- Joins a removable steered wheel unit to the end of a forklift's rear rocker beam.
- Datum: the wheel's steering axis, x toward the truck's middle, in mm.
- Above: two beam webs, each 20 thick, at y = 30 to 50 and y = -30 to -50. They end at x = 130 and reach inward past x = 230.
- Below: the wheel unit's flat top plate, 20 thick, which ends at x = 230.
- Under that plate, 10 lower, turns a slewing ring with teeth out to a radius of 174.
- On that plate stands the steering gearmotor, beside the joint on one side only, from 149 off the axis in y. It passes the joint when the unit goes on or comes off.
- The unit goes on and comes off downward, with tools from below only.
- The wheel must return to the same heading after a change.
- At a dock lip the wheel pushes up with 25 kN, and sideways with 9.7 kN at the ground, 362 below the joint.
- 60 a year.

Tools reach the joint only from below, so the saddle carries the threads: four M16 in 20 mm S355. The plate is 100 by 290 mm, wide enough to put the screws outside the webs, at x = 210, y = ±70 and x = 150, y = ±125. The 24 mm heads at x = 150 then clear the slewing ring's teeth by 9 mm, and the gearmotor passes the plate's edge with 4 mm to spare.

The wheel lies outside the joint and pries it open about the edge at x = 130. The moment is 25 × 130 + 9.7 × 362 = 6.8 kN m. With levers of 80 and 20 mm, each of the two inner screws takes about 40 kN. An M16 of class 8.8 can be preloaded well above that.

Two 10 mm dowel holes at x = 205, y = ±120 restore the heading.

The blank is laser-cut with R10 corners. Threads and dowel holes are finished after it is welded to the beam, so weld distortion doesn't shift them.

CAD program (CadQuery, mm):

```python
"""Rocker saddle. A rear wheel unit is screwed up against it, and comes out downward with its steering gearmotor."""

import cadquery as cq

PLATE_T = 20
TRACK = 1135
WHEEL_PLATE = (230, 185, 275)  # half width; from the steering axis away from its gearmotor, and toward it
SADDLE_HALF, SADDLE_SCREWS, SADDLE_DOWELS = 145, [(x, s * y) for x, y in ((210, 70), (150, 125)) for s in (-1, 1)], [(205, s * 120) for s in (-1, 1)]  # from the steering axis
ROCKER_END = 1005


def panel(x0, x1, y0, y1, thickness, radius=0):
    plate = (
        cq.Workplane("XY")
        .center((x0 + x1) / 2, (y0 + y1) / 2)
        .rect(abs(x1 - x0), abs(y1 - y0))
        .extrude(thickness)
    )
    return plate.edges("|Z").fillet(radius) if radius else plate


def holes(d, points):
    return cq.Workplane("XY").pushPoints(points).circle(d / 2).extrude(PLATE_T)


result = (
    panel(TRACK - ROCKER_END, WHEEL_PLATE[0], -SADDLE_HALF, SADDLE_HALF, PLATE_T, 10)
    .cut(holes(16, SADDLE_SCREWS))
    .cut(holes(10, SADDLE_DOWELS))
)
```
